A fitter sets our motor starter with four keys on a moulded housing. This part is the surface he presses. It must cover the open slots round the keys and leave lamps and display clear.

Datum: the housing's centre line, y up (mm).
- The shield's edge is a smooth curve through (40.3, 49.3), (33.4, 5.5), (24.7, -23.5), (14.5, -40.8) and (0, -49), mirrored. A recess 0.125 deep begins 1.3 inside it.
- A name film fills the recess above y = 49.6.
- An upright pip, 1.4 × 4.6 with round ends, stands in the recess at (0, 49.3).
- Keys: pads of 6 diameter at (-18, -2.8), (0, -2.8), (18, -2.8) and (0, -22.7), each in a well of 16. They sink 0.4.
- Lamps: 3 mm light pipes at y = 45, x = -27.9, -11.1, 5.7 and 22.5, ending at the recess floor.
- Display pane: its seat is 50 wide at y = 9.3 and 55.2 at y = 39.5. The pane is flush with the shield.

3,000 a year.

The keys move only 0.4 mm, so the film can stay unbroken over them and flex. That closes the slots round the keys to dirt. Between a pad and the rim of its well the film spans at least 5 mm. Sinking 0.4 mm stretches it by at most about 0.4² / (2 × 5²) = 0.3 %, which polyester film takes easily.

With its adhesive it is 0.125 mm thick, the depth of the recess, so its face is flush with the shield and no edge stands up to be peeled. Adhesive holds it: 0.05 mm of adhesive under 0.075 mm of polyester. A film of 0.125 mm before the adhesive would stand 0.05 mm proud.

The outline stays 0.3 mm inside the recess all round, and the top edge at y = 49 leaves 0.6 mm to the name film. A notch in that edge, 2 mm wide, fits round the pip and shows where the film belongs.

The display opening matches the pane's seat, because the pane comes up flush and needs the full depth. Four 3.4 mm holes pass the light of the 3 mm pipes.

A steel-rule die cuts the outline, the window and the lamp holes.

The model, in CadQuery:

```python
"""Keypad film."""

import cadquery as cq

HEIGHT = 425
WIDTH = 206
MID = HEIGHT / 2
FILM = 0.125
SHIELD_TOP, SHIELD_RIM, SHIELD_SPLIT, PIP = 91.6, 1.3, 49.3, (1.4, 4.6)
SHIELD_SIDE = [(42, SHIELD_TOP), (40.3, SHIELD_SPLIT), (33.4, 5.5), (24.7, -23.5), (14.5, -40.8), (0, -49)]
LAMPS, LAMP = [(-27.9 + 16.8 * k, 45) for k in range(4)], 3.4
PANE = [(25, 9.3), (27.6, 39.5)]


def mirrored(half):
    """A whole outline from its right half."""
    return half + [(-x, y) for x, y in reversed(half) if x]


def shield(grow=0):
    """The outline of the raised keypad shield, grown all round."""
    side = cq.Edge.makeSpline([cq.Vector(x, y, 0) for x, y in mirrored(SHIELD_SIDE)])
    points = []
    for k in range(25):
        p = side.positionAt(k / 24) + side.tangentAt(k / 24).cross(cq.Vector(0, 0, -grow))
        points.append((p.x, p.y))
    h = SHIELD_TOP + grow
    right, left = (points[0][0], h), (points[-1][0], h)
    return cq.Workplane("XY").spline([left, *points[-2:0:-1], right]).close()


# The part of the shield's recess below the pip
film = (
    shield(-SHIELD_RIM - 0.3)
    .extrude(FILM)
    .moveTo(0, SHIELD_SPLIT + MID / 2 - 0.3)
    .rect(WIDTH, MID)
    .cutBlind(FILM)
    .moveTo(0, SHIELD_SPLIT)
    .slot2D(PIP[1] + 0.6, PIP[0] + 0.6, 90)
    .cutBlind(FILM)
)

# Openings for the pane and the lamps
film = (
    film.polyline(mirrored(PANE))
    .close()
    .cutBlind(FILM)
    .pushPoints(LAMPS)
    .circle(LAMP / 2)
    .cutBlind(FILM)
)

result = film
```
